- Job: close the open underside of a cast end frame on a six-rotor aircraft, so that it works as a box. 40,000 a year.
- Datum: aircraft centre, y toward this end, z = 0 on the frame's underside.
- The frame's rear wall is at y = 243. Its side walls are 6 thick. They run from (±196, 243) to (±175, 315) on the nose frame, and from (±200, 243) to (±180, 314) on the tail frame. The front slants in to a neck 70 wide. From y = 378 to 415 the neck's underside rises at 18°.
- M5 threaded bosses at x/y: ±35/251.5, ±134/251.5, ±172/238.5, ±164/324.5, ±137/333.5, ±80/353.5, ±57/361, ±40/370.
- M4 screws for a pan below pass through at ±78/251.5 and ±110/343.
- A camera lead passes at 22/338, in a grommet for an 8 mm hole.
- Each side arm pulls across the underside with 1.8 kN at peak thrust.
- Rain, dust and fertiliser reach it from below. It is fitted on a bead of flange sealant.

The floor is a tension member first and a lid second. A flat sheet does both, so I blank it from 2 mm 5052-H32, which bends well and resists the weather once anodised.

If the whole 1.8 kN crossed at x = ±164, the section left beside the screw hole would be about 89 × 2 mm, or 10 MPa. The four outer screws on each side take some 450 N each if they share evenly. That is 450/(5 × 2) = 45 MPa of bearing pressure.

Each frame has its own blank. The nose's follows that frame's rim, with sides from (±194.5, 243) to (±173.5, 315). On the wider tail frame it would lap the side walls by only 0.3 to 1 mm, too little for the sealant to keep the rain out. The tail's blank therefore has sides from (±198, 243) to (±178, 315), which laps them by over 4 mm. It can't serve both frames: on the nose it would stand out by 2 to 3 mm and meet the hinge forks. Two small ears reach back to y = 232.5, because the bosses at ±172 stand behind the rear wall. At the neck, a tongue 70 wide and 38 long bends up by 18° to close the sloping part, with a 2 mm inside radius.

Holes of 5.5 mm leave the M5 screws 0.25 mm all round. With 5.2 mm it would be only 0.1 mm, too little for the scatter between sixteen threads up to 344 mm apart. The program below builds both sheets, and its result is the nose's. The cut edges are broken by 0.25 mm before anodising.

CAD program (build123d, mm):

```python
"""Frame floor. Here z = 0 is the sheet's underside; the frame's underside is at z = 2."""

import math
from build123d import *

Z = Vector(0, 0, 1)
EDGE_BREAK = 0.25  # brushed onto the cut edges of large sheets
FRAME_BACK = 243
NECK_W = 70
NECK_Y = 364
FRONT_ANGLE = 71
FLOOR_T, FLANGE_W, RAMP_Y, RAMP = 2, 10, 378, 18  # the floor closes the frame to a box, and takes the pull of the arms' moments
FLOOR_SCREWS = [(s * x, y) for s in (-1, 1) for x, y in ((35, 251.5), (134, 251.5), (172, 238.5), (164, 324.5), (137, 333.5), (80, 353.5), (57, 361), (40, 370))]
BELLY_SCREWS = [(-78, 251.5), (78, 251.5), (-110, 343), (110, 343)]
CAMERA_LEAD = (22, 338)


def tan(angle):
    return math.tan(math.radians(angle))


def polar(radius, angle):
    return radius * math.cos(math.radians(angle)), radius * math.sin(math.radians(angle))


def outline(points, plane=Plane.XY):
    """A face through corners (x, y) or (x, y, radius), anticlockwise."""
    corners = []
    for before, point, after in zip(points[-1:] + points[:-1], points, points[1:] + points[:1]):
        at = Vector(*point[:2])
        if len(point) < 3 or not point[2]:
            corners.append([at])
            continue
        a, b = (Vector(*before[:2]) - at).normalized(), (Vector(*after[:2]) - at).normalized()
        half = math.radians(a.get_angle(b)) / 2
        reach = point[2] / math.tan(half)
        corners.append([at + a * reach, at + (a + b).normalized() * point[2] * (1 / math.sin(half) - 1), at + b * reach])
    edges = []
    for corner, after in zip(corners, corners[1:] + corners[:1]):
        edges += [Edge.make_three_point_arc(*corner)] if len(corner) > 1 else []
        edges += [Edge.make_line(corner[-1], after[0])] if (corner[-1] - after[0]).length > 1e-6 else []
    return Face(Wire(edges)).moved(plane.location)


def brushed(sheet, thickness):
    """Breaks both edges of a sheet's cut outline."""
    rim = [face for face in sheet.faces() if any(abs(e.length - thickness) < 0.001 for e in face.edges()) and not any(e.is_closed for e in face.edges())]
    chamfer([e for face in rim for e in face.edges() if abs(e.length - thickness) > 0.001], EDGE_BREAK)


def front_edge(x, by):
    """A point of the frame's front wall at its foot, moved outward."""
    return x, NECK_Y - (abs(x) - NECK_W / 2) / tan(FRONT_ANGLE) + by / math.sin(math.radians(FRONT_ANGLE))


FLOOR_EDGE = {1: [(194.5, FRAME_BACK), (173.5, 315)], -1: [(198, FRAME_BACK), (178, 315)]}  # along the side walls of the nose (1) and of the wider tail (-1)
FLOOR_SIDE = {end: [(160, FRAME_BACK), (166, 232.5, 3), (176, 232.5), *edge, (*front_edge(171, FLANGE_W), 4), front_edge(49, FLANGE_W), (44, RAMP_Y - 3), (NECK_W / 2, RAMP_Y - 3)] for end, edge in FLOOR_EDGE.items()}
FLOOR_HOLES, RAMP_L = [*((p, 5.5) for p in FLOOR_SCREWS), *((p, 4.5) for p in BELLY_SCREWS), (CAMERA_LEAD, 8)], 38


def floor_plan(end, reach):
    side = [*FLOOR_SIDE[end], (NECK_W / 2, RAMP_Y + reach)]
    return [*side, *((-x, *rest) for x, *rest in side[::-1])]


(run, rise), (down, out) = polar(RAMP_L, RAMP), polar(FLOOR_T, RAMP)
ramp = [(RAMP_Y - 2, 0), (RAMP_Y + FLOOR_T * tan(RAMP / 2), 0, 2 * FLOOR_T), (RAMP_Y + run + out, FLOOR_T + rise - down), (RAMP_Y + run, FLOOR_T + rise), (RAMP_Y, FLOOR_T, FLOOR_T), (RAMP_Y - 2, FLOOR_T)]

def make_frame_floor(end):
    """The nose frame's sheet (1) or the tail frame's (-1)."""
    with BuildPart() as floor:
        extrude(outline(floor_plan(end, -2)), FLOOR_T, dir=Z)
        extrude(outline(ramp, Plane.YZ), NECK_W / 2, both=True)
        brushed(floor, FLOOR_T)
        for at, d in FLOOR_HOLES:
            with Locations(at):
                Hole(d / 2)
    return floor.part


nose_floor, tail_floor = make_frame_floor(1), make_frame_floor(-1)

result = nose_floor
```
